- Holds a window operator's gear, arm and worm on the frame. White; condensation; 50,000 a year.
- Datum: pivot axis at mid-tooth; x along the frame, y into the room, z up.
- Frame face: y = −13.5. M5 screws: z = −3.5, x = 4.3 ± 49.2 and ± 60.35. Sill: z = −15.5.
- Gear: 39.3 mm across; hub ends at z = −3.8 and 6.5, end play 0.08. Its 7.92 mm pin has a shoulder at z = −6.4 and a 5.9 mm tail.
- Arm: z = 2.5 to 5.5, swings 112° out through the face, stopped at both ends. Shut, its edge crosses the face at x = 70.8.
- Worm axis: through x = −24.66, y = z = 0, rising 35° into the room. Along it: 4.95 mm journal from −12.8; 12 mm washer at −7.8, over 10 mm springs; 14.6 mm thread to 6; slotted M16 × 1 plug, 11.5 to 21.3; the crank's 16.6 mm hub, turning with the worm, from 22.
- Loads: 1,530 N along the worm, 750 N along the pivot, 1,800 N across it.

The brief puts two skewed shafts, a slot and a flange in one piece, 50,000 times a year. That suits zinc die casting with white powder coat. Walls are nominally 2.2 mm, cored from below, with ribs under the pivot boss and the inner bearing.

The gear slot opens to the frame's face. Two lands, milled 10.38 mm apart, give the 10.3 mm hub its end play. The flange is 133 mm long, so its end at x = 70.8 stops the shut arm; a slanted ledge in the slot stops the open one.

A core along the worm would need a slanted slide, so the chamber is cored through a window in the mounting face and bored to 15 mm. The window passes above the washer's seat, which stays a whole ring. The seat lies 0.08 mm behind the washer, so opening thrust lands on solid zinc and not on the springs. A hole underneath drains the chamber. The boss's rim is staked into the plug's slot to lock it.

The part in CadQuery (millimetres):

```python
"""Housing."""

import cadquery as cq
from math import asin, atan2, cos, degrees, radians, sin, tan

MODULE = 1.25
TEETH = 25
SHIFT = 0.4
GEAR_T = 5
TILT = 35  # of the worm against the arm's plane
WORM_PITCH_D = 12.5
LEAD_ANGLE = degrees(asin(MODULE / WORM_PITCH_D))  # flat enough to hold the sash against wind
HELIX = TILT - LEAD_ANGLE
PITCH_R = MODULE * TEETH / 2 / cos(radians(HELIX))
CENTRES = round(PITCH_R + SHIFT * MODULE + WORM_PITCH_D / 2, 2)
WORM_AXIS = cq.Plane((-CENTRES, 0, 0), (1, 0, 0), (0, cos(radians(TILT)), sin(radians(TILT))))  # z runs out along the worm from the mesh
JOURNAL_END = -12.8
THRUST_FACE = -6.6
COLLAR_END = 11.5
JOURNAL_BORE = 5
WASHER_D = 12
WASHER_T = 1.2
SPRING_D = 10
SPRING_H = 0.55
PRELOAD, WORM_PLAY, SEAT_PLAY = 0.35, 0.08, 0.2  # the pair presses with 52 N, for a drag of 0.05 N m, and never passes 0.43 of its 0.6 travel
PLUG_D = 16
PLUG_PITCH = 1
WASHER_Z = THRUST_FACE - WASHER_T
SEAT, SEAT_D = WASHER_Z - WORM_PLAY, WASHER_D + SEAT_PLAY
POCKET, POCKET_D = WASHER_Z - 2 * SPRING_H + PRELOAD, SPRING_D + SEAT_PLAY
CHAMBER_D, CHAMBER_FLOOR, TAP_END, JOURNAL_FLOOR = PLUG_D - PLUG_PITCH, THRUST_FACE, COLLAR_END - 2, JOURNAL_END - 0.5
MOUNT_Y, MID_X, TOP = -13.5, 4.3, 9  # mounting face, middle of body and flange, top face
HEIGHT, WALL, DRAFT = 20, 2.2, 1
BOTTOM = TOP - HEIGHT
BODY_L, BODY_W, CORNER_R, EDGE_R, GUSSET_R = 80, 38.1, 4.5, 2.5, 4
FLANGE_L, FLANGE_T, FLANGE_R = 133, 5, 0.8
HOLE_PAIRS, HOLE_D, HOLE_Z = (98.4, 120.7), 5.5, -3.5  # 3-7/8 and 4-3/4 inch centres of steel casements, for M5 or No. 10 screws
BOSS_D, BOSS_START, BOSS_END, BOSS_HEEL_R, BOSS_RIM_R, BOSS_ROOT_R = 19.2, -1, 21.5, 5, 1, 0.8
SLOT_R, PAD_X, LEDGE_X, LEDGE_GAP = 20.6, 14, -16, 0.6
LAND_X, LAND_W, LAND_R, LAND_STOCK, END_PLAY = 1.5, 20, 4.5, 0.45, 0.08  # the gear's hub runs between milled lands; teeth and arm touch no zinc
PIVOT_BORE = 8
PIVOT_SEAT, PIVOT_TAIL_BORE, PIVOT_BOSS_D, PIVOT_BOSS_END = -6.4, 6, 15, -8.8
WINDOW_W, WINDOW_H, WINDOW_Z, VENT_D, DRAIN_D, DRAIN_X, DRAIN_Y = 7.5, 5.8, 0.4, 3.4, 5, -26, 1
STAKE_W, STAKE_L = 1.8, 0.8
ARM_T = 3
EYE_R = 13
GEAR_FOOT_D = 16
GEAR_FOOT_L = 1.3
GEAR_NECK_L = 1
ARM_TOP = GEAR_T / 2 + ARM_T
GEAR_FOOT, GEAR_TOP = -GEAR_T / 2 - GEAR_FOOT_L, ARM_TOP + GEAR_NECK_L
LAND_Z, LAND_GAP, LAND_DEPTH = (GEAR_FOOT + GEAR_TOP) / 2, GEAR_TOP - GEAR_FOOT + END_PLAY, GEAR_FOOT_D / 2 + 0.5 - MOUNT_Y
HUB_D = 16.6
HUB_L = 22.5
HUB_GAP = 0.5


def polar(r, angle):
    return cq.Vector(r * cos(radians(angle)), r * sin(radians(angle)))


def tangent(point, side):
    """The direction of the line from a point that touches the arm's eye."""
    return degrees(atan2(point.y, point.x) - side * asin(EYE_R / point.Length))


def revolved(profile):
    """A round body from its (radius, z) corners."""
    return cq.Workplane("XZ").polyline(profile).close().revolve(360, (0, 0, 0), (0, 1, 0))


def rounded(width, height, radius):
    return cq.Sketch().rect(width, height).vertices().fillet(radius)


def drafted(plane, corners, height, draft, radius=0):
    """A drafted block on a polygon; the radius rounds all corners, the draft leaves sharp ones sharp."""
    outline = cq.Face.makeFromWires(cq.Wire.makePolygon([cq.Vector(*corner) for corner in corners], close=True))
    if radius:
        outline = outline.fillet2D(radius, outline.Vertices())
    start = outline.outerWire()
    end = start.offset2D(-abs(height) * tan(radians(draft)), "intersection")[0].moved(cq.Location((0, 0, height)))
    return cq.Workplane(obj=cq.Solid.makeLoft([start, end]).moved(cq.Location(plane)))


STOP_SLOPE = tangent(cq.Vector(-SLOT_R, MOUNT_Y), -1)


def housing_body():
    """The outside of the casting: box, flange and the worm's boss."""
    base = (MID_X, MOUNT_Y, BOTTOM)
    ear, back = BODY_L / 2 + GUSSET_R + 2, FLANGE_T - 0.1
    block = (
        cq.Workplane("XY", origin=base)
        .moveTo(ear, -FLANGE_T)
        .lineTo(ear, back)
        .lineTo(BODY_L / 2 + GUSSET_R, back)
        .tangentArcPoint((-GUSSET_R, GUSSET_R))
        .lineTo(BODY_L / 2, BODY_W - CORNER_R)
        .tangentArcPoint((-CORNER_R, CORNER_R))
        .lineTo(-BODY_L / 2 + CORNER_R, BODY_W)
        .tangentArcPoint((-CORNER_R, -CORNER_R))
        .lineTo(-BODY_L / 2, back + GUSSET_R)
        .tangentArcPoint((-GUSSET_R, -GUSSET_R))
        .lineTo(-ear, back)
        .lineTo(-ear, -FLANGE_T)
        .close()
        .extrude(HEIGHT, taper=DRAFT)
    )
    block = block.edges(">Z").filter(lambda e: e.Center().y > MOUNT_Y).fillet(EDGE_R)
    flange = (
        cq.Workplane("XY", origin=base)
        .placeSketch(rounded(FLANGE_L, 2 * FLANGE_T, FLANGE_R + 0.6))
        .extrude(HEIGHT, taper=DRAFT)
        .edges(">Z")
        .fillet(FLANGE_R)
    )
    behind = cq.Workplane("XZ", origin=(MID_X, MOUNT_Y, 0)).rect(2 * FLANGE_L, 4 * HEIGHT).extrude(4 * FLANGE_T)
    block = block.union(flange).cut(behind)

    # round above, with drafted cheeks below
    left, right = polar(BOSS_D / 2, 183), polar(BOSS_D / 2, 357)
    left_foot, right_foot = left + polar(8, 93), right + polar(8, 87)
    boss = (
        cq.Workplane(WORM_AXIS)
        .workplane(offset=BOSS_START)
        .moveTo(left.x, left.y)
        .threePointArc((0, -BOSS_D / 2), (right.x, right.y))
        .lineTo(right_foot.x, right_foot.y)
        .lineTo(left_foot.x, left_foot.y)
        .close()
        .extrude(BOSS_END - BOSS_START)
    )
    boss = boss.faces(cq.selectors.DirectionMinMaxSelector(WORM_AXIS.zDir, True)).edges("not <Z").fillet(BOSS_RIM_R)
    boss = boss.faces(cq.selectors.DirectionMinMaxSelector(WORM_AXIS.zDir, False)).edges("not <Z").fillet(BOSS_HEEL_R)

    skins = [block.shells().val(), boss.shells().val()]

    def at_root(edge):
        """Whether an edge runs where the boss leaves the block."""
        if edge.Center().z <= TOP - EDGE_R:
            return False
        middle = cq.Vertex.makeVertex(*edge.positionAt(0.5).toTuple())
        return all(skin.distance(middle) < 0.01 for skin in skins)

    body = block.union(boss).edges().filter(at_root).fillet(BOSS_ROOT_R)
    # room for the crank's hub
    hub_room = cq.Workplane(WORM_AXIS).workplane(offset=BOSS_END).circle(HUB_D / 2 + HUB_GAP).extrude(HUB_L)
    return body.cut(hub_room)


def gear_slot():
    """The cast room for gear and arm, open to the mounting face, with a pad in its roof over the pivot"""
    mouth, slope = cq.Plane.named("XZ", (0, MOUNT_Y, 0)), tan(radians(DRAFT))
    flare = -MOUNT_Y * slope
    floor, pad, roof = GEAR_FOOT + LAND_STOCK - flare, GEAR_TOP - LAND_STOCK + flare, TOP - WALL + flare
    right, depth = MID_X + BODY_L / 2 - WALL, BODY_W - WALL - 0.3
    section = [(-SLOT_R, floor), (right, floor), (right, roof), (PAD_X + roof - pad, roof), (PAD_X, pad), (-SLOT_R, pad)]
    slot = drafted(mouth, section, -depth, DRAFT, 1)

    # a ledge above the teeth, whose slanted end stops the open arm
    ledge_z = GEAR_T / 2 + LEDGE_GAP + flare
    ledge = drafted(
        mouth,
        [(LEDGE_X - TOP, ledge_z), (LEDGE_X, ledge_z), (LEDGE_X, ledge_z + TOP), (LEDGE_X - TOP, ledge_z + TOP)],
        -BODY_W, -DRAFT, 0.4,
    )
    stop = cq.Plane((-SLOT_R, MOUNT_Y, 0), (0, 0, 1), polar(1, STOP_SLOPE - 90))
    ledge = ledge.intersect(cq.Workplane(stop).rect(2 * BODY_L, 2 * BODY_L).extrude(BODY_L))

    # follows the gear past the worm's barrel
    plan = (
        cq.Workplane("XY", origin=(-SLOT_R, MOUNT_Y, -HEIGHT))
        .box(BODY_L, depth + 0.1, 2 * HEIGHT, centered=False)
        .edges("<X and >Y")
        .fillet(SLOT_R)
    )
    slot = slot.cut(ledge).intersect(plan)
    slot = slot.edges().filter(lambda e: abs(e.Center().y - MOUNT_Y - depth) < 0.01).fillet(0.5)

    # flares for the neck of the shut arm
    middle = (floor + roof) / 2
    neck = (
        cq.Workplane(mouth)
        .moveTo(right - 1, middle)
        .rect(8, roof - floor)
        .workplane(offset=-4)
        .moveTo(right - 3, middle)
        .rect(4, roof - floor - 8 * slope)
        .loft(combine=False)
    )
    return slot.union(neck)


def under_pocket():
    """Cores the housing from below, round gear case, worm barrel and pivot boss"""
    ceiling = GEAR_FOOT + LAND_STOCK - WALL
    pocket = (
        cq.Workplane("XY", origin=(MID_X, MOUNT_Y + BODY_W / 2, BOTTOM))
        .placeSketch(rounded(BODY_L - 2 * WALL, BODY_W - 2 * WALL, CORNER_R - WALL))
        .extrude(2 - BOTTOM, taper=2 * DRAFT)
    )
    # the gear case leaves the corner under the barrel free
    gear_case = drafted(
        cq.Plane.named("XY", (0, 0, TOP)),
        [(-BODY_L, -BODY_W), (BODY_L, -BODY_W), (BODY_L, BODY_W), (-SLOT_R + 2.5, BODY_W),
         (-SLOT_R + 2.5, 16.5), (-CENTRES, 4.5), (-BODY_L, 4.5)],
        ceiling - TOP, 2 * DRAFT,
    )
    pocket = pocket.cut(gear_case)
    pocket = pocket.edges().filter(lambda e: abs(e.Center().z - ceiling) < 0.01).fillet(0.5)

    # the pivot's boss and its rib carry the gear's thrust to the skirts
    boss_h = ceiling - PIVOT_BOSS_END
    pivot_boss = cq.Solid.makeCone(
        PIVOT_BOSS_D / 2, PIVOT_BOSS_D / 2 + boss_h * tan(radians(2 * DRAFT)), boss_h, cq.Vector(0, 0, PIVOT_BOSS_END)
    )
    pivot_rib = drafted(
        cq.Plane.named("XY", (0, 0, PIVOT_BOSS_END)),
        [(-WALL / 2, -BODY_W), (WALL / 2, -BODY_W), (WALL / 2, BODY_W), (-WALL / 2, BODY_W)],
        boss_h, -2 * DRAFT,
    )
    barrel = cq.Workplane(WORM_AXIS).workplane(offset=CHAMBER_FLOOR - WALL).circle(BOSS_D / 2 + 0.2).extrude(BODY_L)
    # a rib carries the inner bearing
    bearing_rib = (
        cq.Workplane("XY", origin=(-CENTRES, MOUNT_Y, ceiling))
        .rect(JOURNAL_BORE + 2 * WALL, -2 * MOUNT_Y)
        .extrude(BOTTOM - ceiling, taper=2 * DRAFT)
    )
    # cores the foot of the worm's chamber and drains it of condensation
    drain = cq.Solid.makeCone(DRAIN_D / 2, DRAIN_D / 2 - 0.3, 8, cq.Vector(DRAIN_X, DRAIN_Y, BOTTOM))
    return pocket.cut(pivot_boss).cut(pivot_rib).cut(barrel).cut(bearing_rib).union(drain)


def chamber_cores(reach=18.5, vent_reach=4):
    """The window passes above the washer's seat and the vent enters the bearing's blind end: seat and bearing stay whole."""
    window = (
        cq.Workplane("XZ", origin=(-CENTRES - WINDOW_W / 2 + 1, MOUNT_Y, WINDOW_Z + WINDOW_H / 2))
        .placeSketch(rounded(WINDOW_W, WINDOW_H, 1))
        .extrude(-reach, taper=DRAFT)
    )
    vent = (
        cq.Workplane("XZ", origin=(-CENTRES, MOUNT_Y, JOURNAL_FLOOR * sin(radians(TILT))))
        .circle(VENT_D / 2)
        .extrude(-vent_reach, taper=DRAFT)
    )
    return window.union(vent)


def hub_lands():
    """A milled pocket that skims floor and roof of the slot, so that the gear's hub runs between two flat faces"""
    return (
        cq.Workplane("XZ", origin=(LAND_X, MOUNT_Y, LAND_Z))
        .placeSketch(rounded(LAND_W + 2 * LAND_R, LAND_GAP, LAND_R))
        .extrude(-LAND_DEPTH)
    )


def screw_holes():
    return (
        cq.Workplane("XZ", origin=(MID_X, MOUNT_Y, HOLE_Z))
        .pushPoints([(side * pair / 2, 0) for pair in HOLE_PAIRS for side in (1, -1)])
        .circle(HOLE_D / 2)
        .extrude(-(FLANGE_T + 0.5))
    )


def bored_housing():
    """The housing before it is staked."""
    housing = housing_body()
    for core in (under_pocket(), gear_slot(), chamber_cores(), hub_lands(), screw_holes()):
        housing = housing.cut(core)
    worm_bore = revolved([(0, JOURNAL_FLOOR), (JOURNAL_BORE / 2, JOURNAL_FLOOR), (JOURNAL_BORE / 2, POCKET), (POCKET_D / 2, POCKET), (POCKET_D / 2, SEAT),
                          (SEAT_D / 2, SEAT), (SEAT_D / 2, CHAMBER_FLOOR), (CHAMBER_D / 2, CHAMBER_FLOOR), (CHAMBER_D / 2, TAP_END),
                          (PLUG_D / 2, TAP_END), (PLUG_D / 2, BOSS_END + 1), (0, BOSS_END + 1)])
    housing = housing.cut(cq.Workplane(obj=worm_bore.val().moved(cq.Location(WORM_AXIS))))
    return (
        housing.copyWorkplane(cq.Workplane("XY", origin=(0, 0, TOP)))
        .cboreHole(PIVOT_TAIL_BORE, PIVOT_BORE, TOP - PIVOT_SEAT)
    )


# the rim is staked into both ends of the plug's slot
notches = (
    cq.Workplane(WORM_AXIS)
    .workplane(offset=BOSS_END)
    .pushPoints([(PLUG_D / 2, 0), (-PLUG_D / 2, 0)])
    .rect(2 * STAKE_L, STAKE_W)
    .extrude(-STAKE_L)
)
stakes = notches.translate(WORM_AXIS.zDir * -STAKE_L)

result = bored_housing().cut(notches).union(stakes)
```
